Cover for the drive electronics on top of a valve actuator; it must also cool the motor driver chip. The electronics must stay below 60 C. Heights are from the gear housing's top face, x and y from the shaft's axis.

- Housing: M4 threads, 9 mm deep, at (45, -40), (41, 40) and (-59.5, 0).
- Board: x -52 to 36, y -92.6 to 30, underside at 10. The driver chip's top is at 12.8, centred on (-8, -40).
- D-sub, 25 pins, facing -y: centre at x = -15.5, height 17.9, flange face at y = -93, shell 39.2 x 9.2 mm, jack posts 47.04 mm apart.
- Solenoid valve, inside: 24 mm high, at (-22, 38).
- Pressure switch, inside: 21 mm high, 12 mm across flats, at (-41, 31).
- Outside the cap: silencer at (26, 66) and air port at (7, 61.5).

The machine leaves 77 mm of height. We make 400 a year.

The chip's heat must reach open air through the cover, so the cap is 6061-T6, milled from solid and anodised black, which radiates better than bare metal.

A 14 x 8 mm boss hangs from the roof to 1.6 mm above the chip. A 2 mm thermal pad fills that gap, squeezed by 0.4 mm, so it makes contact without pressing hard on the board.

The roof is 5 mm thick and spreads the heat to ten fins, 3 mm thick and 10 mm high. The gaps are 9.5 mm, wide enough for an 8 mm cutter. Inside, the roof is at 28, 4 mm above the solenoid valve.

The front wall is only 2 mm, so the D-sub's shell stands out far enough for a plug. Its opening is 0.8 mm larger all round.

Three M4 x 40 screws run down through the walls and bite 7 mm. The fins are cut away 13 mm wide round their heads. The back edge curves in to leave the air port and silencer free. A 2.5 mm vent goes through one side.

The part in CadQuery (millimetres):

```python
"""Finned cap. The gear housing's top face, height 0 in the brief, is at z = 223 here."""

from math import acos, atan2, cos, degrees, hypot, radians, sin
import cadquery as cq


def polar(r, angle, about):
    return about[0] + r * cos(radians(angle)), about[1] + r * sin(radians(angle))


def oblong(x0, y0, x1, y1, r):
    return [(x0 + r, y0 + r, r), (x1 - r, y0 + r, r), (x1 - r, y1 - r, r), (x0 + r, y1 - r, r)]


def grown(plan, by):
    return [(x, y, r + by) for x, y, r in plan]


HOUSING_TOP = 223
CEILING = 251
CAP_TOP = 256
FIN_TOP = 266
FRONT = -95
DRIVE_FRONT = [(-58, FRONT + 6, 6), (16, FRONT + 10, 10), (46, -52, 10), (26, 17, 30)]
CAP_PLAN = [*DRIVE_FRONT, (38, 42, 10), (2, 61, -9), (-19, 62, 6), (-35, 60, 8), (-54, 34, 10)]
FINS, FIN_T = [-58 + 12.5 * k for k in range(10)], 3
CAP_SCREWS, CAP_NOTCH_D = [(45, -40), (41, 40), (-59.5, 0)], 13
FIN_NOTCHES = [[(x, y, CAP_NOTCH_D / 2), (1.5 * x, y, CAP_NOTCH_D / 2)] for x, y in CAP_SCREWS]
BOARD_LOW, BOARD_T, CAP_WALL = 233, 1.6, 2
BOARD_TOP = BOARD_LOW + BOARD_T
CAP_ROOM = [(-49, FRONT + CAP_WALL + 5, 5), (15, FRONT + CAP_WALL + 5, 5), (34, -66, 5), (34, 26, 5), (28, 44, 5),
            (2, 61, -12), (-20, 60.5, 5), (-35, 60.5, 5), (-49, 38, 5)]
DRIVER = (-8, -40)  # the chip sinks 0.4 into its pad
HEAT_BOSS = [(DRIVER[0] + x, DRIVER[1] + y, r) for x, y, r in oblong(-7, -4, 7, 4, 3)]
HEAT_PAD_LOW, HEAT_PAD_T = BOARD_TOP + 0.8, 2
DSUB_X = -15.5
DSUB_Z = BOARD_TOP + 6.3
DSUB_POSTS = [(-23.52, 0), (23.52, 0)]
DSUB_SHELL = [(-16.2, -2, 2.6), (16.2, -2, 2.6), (17, 2, 2.6), (-17, 2, 2.6)]
DSUB = cq.Plane.named("XZ", origin=(DSUB_X, FRONT + CAP_WALL, DSUB_Z))


def turns(plan):
    """Each circle of a plan as (centre, radius, the angle at which the outline meets it, the angle that it turns)."""
    normals = [degrees(atan2(b[1] - a[1], b[0] - a[0]) - acos((a[2] - b[2]) / hypot(b[0] - a[0], b[1] - a[1])))
               for a, b in zip(plan, plan[1:] + plan[:1])]
    return [((x, y), r, start, (end - start) % 360 - 360 * (r < 0))
            for (x, y, r), start, end in zip(plan, normals[-1:] + normals, normals)]


def prism(plan, low, high, plane="XY"):
    arcs = [[polar(r, start + turn * k / 2, centre) for k in range(3)] for centre, r, start, turn in turns(plan)]
    path = cq.Workplane(plane).workplane(offset=low).moveTo(*arcs[-1][2])
    for start, middle, end in arcs:
        path = path.lineTo(*start).threePointArc(middle, end)
    return path.close().extrude(high - low)


fins = (
    cq.Workplane("XY", origin=(0, 0, CAP_TOP))
    .pushPoints([(x, 0) for x in FINS])
    .rect(FIN_T, -2 * FRONT)
    .extrude(FIN_TOP - CAP_TOP)
    .intersect(prism(CAP_PLAN, CAP_TOP, FIN_TOP))
)
for notch in FIN_NOTCHES:
    fins = fins.cut(prism(notch, CAP_TOP, FIN_TOP))

screw_holes = (
    cq.Workplane("XY", origin=(0, 0, HOUSING_TOP))
    .pushPoints(CAP_SCREWS)
    .circle(4.5 / 2)
    .extrude(CAP_TOP - HOUSING_TOP + 1)
)
vent = cq.Workplane("YZ", origin=(56, -14, HOUSING_TOP + 6)).circle(2.5 / 2).extrude(-18)
jack_holes = (
    cq.Workplane(DSUB)
    .workplane(offset=-1)
    .pushPoints(DSUB_POSTS)
    .circle(3.2 / 2)
    .extrude(CAP_WALL + 1)
)

cap = (
    prism(CAP_PLAN, HOUSING_TOP, CAP_TOP)
    .union(fins)
    .cut(prism(CAP_ROOM, HOUSING_TOP, CEILING))
    .union(prism(HEAT_BOSS, HEAT_PAD_LOW + HEAT_PAD_T, CEILING))
    .cut(prism(grown(DSUB_SHELL, 0.8), 0, CAP_WALL, DSUB))
    .cut(screw_holes)
    .cut(vent)
    .cut(jack_holes)
)

result = cap
```
